A transformer coil, 345 mm high, is wound on a paper tube of 152 mm bore that slips over a stepped core limb, and something must centre the tube and support it from inside, since a short circuit presses the winding inward. The limb leaves four lengthwise notches for this, each formed by two flat faces at right angles, 47 and 45 mm from the limb's axis, and the yokes, which are stepped like the limb, close the notches 48 mm beyond each end of the coil, except the two on the outer side of each outer limb, which run on past the yokes. The piece lies in oil of up to 95 °C against the bare edges of the core's sheets, which it must not connect electrically; with four to a limb and three limbs, 3600 are needed a year.

The notch's two faces and the tube's bore enclose a small three-sided space, and a round rod touches all three without being shaped to them.

At 9 mm diameter the rod's centre lies 51.5 and 49.5 mm from the limb's axis, or 71.4 mm out. Its far side is then at 75.9 mm, against the bore's radius of 76 mm. So it slides in lengthwise with hardly any play, and four of them centre the tube.

Beech is hard enough to bear the winding's push, stands warm oil and doesn't conduct. A metal rod would bridge the sheets' edges and let eddy currents flow between them.

The rod is 345 mm long, the same as the coil, so the tube is backed over its full height and 48 mm stays free at each yoke. The limb stands upright, so varnish binds the rod to the tube; otherwise it could sink to the lower yoke or, on the outer side of an outer limb, past it to the tank's floor.

Beech dowel is sold round, but its diameter varies by tenths of a millimetre and shrinks as it dries, and a rod over 9.06 mm doesn't enter. So the dowel is dried, drawn through a die to 9 mm, +0/-0.1, and sawn to length, which still suits 3600 a year. The rods are kept dry until they are fitted, since damp air would swell them past 9.06 mm. A limb whose sheets stack up thicker than drawn takes rods from a smaller die.

The model, in CadQuery:

```python
"""Coil wedge."""

import cadquery as cq

COIL_H = 345
WEDGE_D = 9

result = cq.Workplane("XY").circle(WEDGE_D / 2).extrude(COIL_H)
```
